Stacked sheets form the iron of a ten-pole motor's rotor, 180 mm long in all, and 540,000 a year are used at 0.5 mm each. They sit on a ground 55 mm shaft and must pass 306 N m to it, at up to 3,800 rpm. Ten magnets surround each stack, with flat bases 30 mm wide that lie 50 mm from the axis; their sides are 2.3 mm high, and they are bonded on and then banded at a radius of 55.7 mm. The rotor is built as three stacks, each turned 2 degrees from the last, and that angle has to be set while they are pressed on.

Half a million sheets a year call for a progressive die, so every feature can be punched in at no further cost. The strip carries a bonding varnish that turns each stack into one block.

The bore is 54.92 mm, which gives 0.08 mm of interference on the shaft. The bore may come out 0.04 mm larger and the shaft 0.01 mm smaller, so only 0.03 mm is sure. Counting just the iron inside the ring of holes, 73 mm across, that presses on the shaft with about 25 MPa. At a friction of 0.1 it is estimated to hold some 2,100 N m over the 180 mm, well over the 306, so no keyway is needed. A keyway would also fix all three stacks at one angle.

Ten holes of 7 mm at a radius of 40 mm take the rods of the pressing fixture, which set each stack's 2 degrees.

Outside, ten flats 30.2 mm wide give the magnets their seats. The iron between them stands up as small nibs to 106.4 mm across. They reach about 1 mm up the magnets' sides, enough to place them with 0.2 mm of play while the glue sets, and stay well under the band.

CAD program (CadQuery, mm):

```python
"""Rotor lamination."""

import cadquery as cq

SHEET = 0.5
POLES = 10
ROTOR_SEAT_D = 55
ROTOR_FLAT, ROTOR_NIB_D = 50, 106.4
ROTOR_HOLE_D, ROTOR_HOLE_R = 7, 40  # the fixture's rods set each row's skew by these
MAGNET_W = 30
MAGNET_T = 5.7
MAGNET_PLAY = 0.2
STACK_SHRINK = 0.08

lamination = (
    cq.Workplane("XY")
    .circle(ROTOR_NIB_D / 2)
    .circle((ROTOR_SEAT_D - STACK_SHRINK) / 2)
    .extrude(SHEET)
    .polarArray(ROTOR_FLAT + MAGNET_T / 2, 90, 360, POLES)
    .rect(MAGNET_T, MAGNET_W + MAGNET_PLAY)  # the nibs between these flats place the magnets
    .cutBlind(SHEET)
    .polarArray(ROTOR_HOLE_R, 90, 360, POLES)
    .circle(ROTOR_HOLE_D / 2)
    .cutBlind(SHEET)
)

result = lamination
```
